On each rear wheel of a tow tractor, two ball bearings of 30 × 62 × 16 mm turn about a fixed 30 mm axle. Their inner rings, 40 mm across outside, must stay 33 mm apart, and the inboard ring must stand 33 mm off the chassis wall. The wall is mild steel with a 30 mm hole. This part holds either distance while the axle clamps the whole row with 50 kN. It doesn't turn, and works indoors near the floor. Each tractor takes four, so 800 are needed a year.

Both gaps are 33 mm, so one plain sleeve serves in both places and there is nothing to mix up at assembly. It is turned from C45 and zinc plated against floor damp.

The bore is 30.5 mm, which slides over the axle without locating on it. The outside is 38 mm: that stays inside the 40 mm inner ring, so the sleeve can't touch the bearing's seal or outer ring.

The clamping force sets the wall. With 0.5 mm chamfers at the edges, the end face is a ring from 31.5 to 37 mm, or 296 mm². Under 50 kN it bears 169 MPa, below the 235 MPa at which the mild steel wall would yield.

The part in CadQuery (millimetres):

```python
"""Axle spacer."""

import cadquery as cq

B6206 = (30, 62, 16)
REAR_HUB_W = 65
AXLE_SPACER = REAR_HUB_W - 2 * B6206[2]


def sleeve(bore, outside, length, edge=0.5):
    return (
        cq.Workplane("XY")
        .circle(outside / 2)
        .circle(bore / 2)
        .extrude(length)
        .faces("<Z or >Z")
        .edges()
        .chamfer(edge)
    )


result = sleeve(B6206[0] + 0.5, 38, AXLE_SPACER)
```
